Turned by a handle, this part travels down a fixed stud and spreads two lever tails, which shuts a hand vise. Heights are above the block that carries the stud.

- Stud: 8 mm plain to 2.8 mm, relief to 6 mm, then M8 x 1.25 to 30 mm.
- Tails: 4.5 mm thick, steel, crowned to R40, on opposite sides. They bear 12.5 mm apart at a height of 20.9 mm when open, and 16.8 mm apart at 15.4 mm when shut.
- Travel from open to shut: 15 mm at most, plus 1.5 mm for tightening. It must not touch the block.
- Handle: aluminium, 15 mm end face with a 10 H7 socket 8.6 mm deep. The joint carries 1 N·m. The stud's end passes up into the handle.
- Each tail presses with up to 640 N while the surface slides, in grease.
- The setting must hold when the hand lets go.
- Quantity: 1,000 a year.

The tails must move apart by 2.1 mm a side while their contact drops 5.6 mm. A 15 degree flank does that in 7.9 + 5.6 = 13.5 mm of travel. At 10 degrees it would take about 17.6 mm, over the limit. The taper runs from 10.5 to 17.7 mm across over 13.5 mm, which leaves 1.7 mm beyond the shut contact for tightening.

The small, sliding contacts need a hard surface. I turn the cone from 420 stainless, tap it while soft, harden it through and grind the taper.

The M8 thread is 11 mm long and locks itself. It starts behind a recess 8.5 mm wide and 1.5 mm deep. Without the recess, the thread would jam on the stud's plain shank after 0.8 mm of tightening. Above the thread, an 8.2 mm bore clears the stud.

At the top, a spigot 8 mm long is knurled and ground to 10.05 mm, to press into the socket up to a 15 mm shoulder. A tapered end starts it straight.

CAD program (OpenSCAD, mm):

```openscad
// Cone, from its small end, which faces the block and stands 17.1 mm above it when open, 3.6 mm when shut.

$fn = 96;
eps = 0.01;

STUD_M = 8;

CONE_D = 10.5;
CONE_L = 13.5;
CONE_ANGLE = 15;
RIM_H = 0.3;
STEP_H = 0.7;

BAND_D = 15;
CONE_H = 16.5;

// a straight knurl (drawn plain), ground to size and pressed into the handle
SOCKET_D = 10;
SPIGOT_L = 8;
SPIGOT_TIGHT = 0.05;

// the spigot's lead-in and root
LEAD_L = 1;
LEAD_DROP = 0.3;
ROOT_R = 0.4;

// passes over the stud's plain shank, so that the jaws always clamp first
RECESS_D = 8.5;
RECESS_L = 1.5;

// beyond its thread the cone is drilled clear of the stud
NUT_L = 11;
CLEAR_D = 8.2;

RIM_D = CONE_D + 2 * CONE_L * tan(CONE_ANGLE);
SPIGOT_D = SOCKET_D + SPIGOT_TIGHT;

top = CONE_H + SPIGOT_L;
spigot = SPIGOT_D / 2;

module profile() {
    root = [for (a = [270 : -7.5 : 180])
        [spigot + ROOT_R + ROOT_R * cos(a), CONE_H + ROOT_R + ROOT_R * sin(a)]];

    polygon(concat(
        [
            [0, 0],
            [CONE_D / 2, 0],
            [RIM_D / 2, CONE_L],
            [RIM_D / 2, CONE_L + RIM_H],
            [BAND_D / 2, CONE_L + RIM_H + STEP_H],
            [BAND_D / 2, CONE_H]
        ],
        root,
        [
            [spigot, top - LEAD_L],
            [spigot - LEAD_DROP, top],
            [0, top]
        ]
    ));
}

module cone() {
    difference() {
        rotate_extrude() profile();

        translate([0, 0, -eps])
            cylinder(d = STUD_M, h = top + 2 * eps);
        translate([0, 0, -eps])
            cylinder(d = RECESS_D, h = RECESS_L + eps);
        translate([0, 0, RECESS_L + NUT_L])
            cylinder(d = CLEAR_D, h = top - RECESS_L - NUT_L + eps);
    }
}

cone();
```
